Two thin-walled brass tubes, each 47 mm outside and 0.5 mm thick, meet end to end where a horn's bow becomes its bell stem. This part joins them, keeps them in line and seals the air path. From the part's lower face as datum, the bow enters to 16.3 mm and the stem starts at 16.7 mm; both are straight there.

Each tube is made of two halves with lengthwise seams, so it isn't perfectly round. The bell is long, and any tilt here shows at its rim. When the horn hangs from the strap loop on its bell, up to 60 N passes through the joint. It is in plain view and is handled with sweaty hands. 600 a year are needed.

A sleeve soldered over both ends does all three jobs, so I turn one from nickel silver tube, which is harder than the brass it holds and resists sweat.

The bore is 47.2 mm. That leaves 0.1 mm a side for solder to creep into, and takes up a little of the seams' unevenness.

Length matters for line more than for strength. At 33 mm each tube has 16.3 mm of lap, so the clearance lets each tilt in the sleeve by at most 0.2 / 16.3, or 0.7 degrees, before the solder sets. A shorter sleeve would allow more. The solder hardly notices the load: 60 N over π × 47 × 16.3 = 2400 mm² is 0.025 MPa.

The wall is 0.8 mm, giving 48.8 mm outside. Two fine lines, 0.15 mm deep and 8 mm from each end, decorate it.

The model, in OpenSCAD:

```openscad
// Bell ferrule.

$fn = 192;

GAP = 0.1;
BELL_D = 47;
BELL_FERRULE_L = 33;
BELL_WALL = 0.8;
BELL_LINES = 8;  // from the ferrule's end to its turned line

// A solder sleeve with two turned lines.
module ferrule(tube_d, length, lines, wall) {
    r = tube_d / 2 + GAP + wall;
    rotate_extrude()
        difference() {
            translate([r - wall, 0])
                square([wall, length]);
            for (z = [lines, length - lines])
                translate([r, z])
                    square([0.3, 0.5], center = true);
        }
}

ferrule(BELL_D, BELL_FERRULE_L, BELL_LINES, BELL_WALL);
```
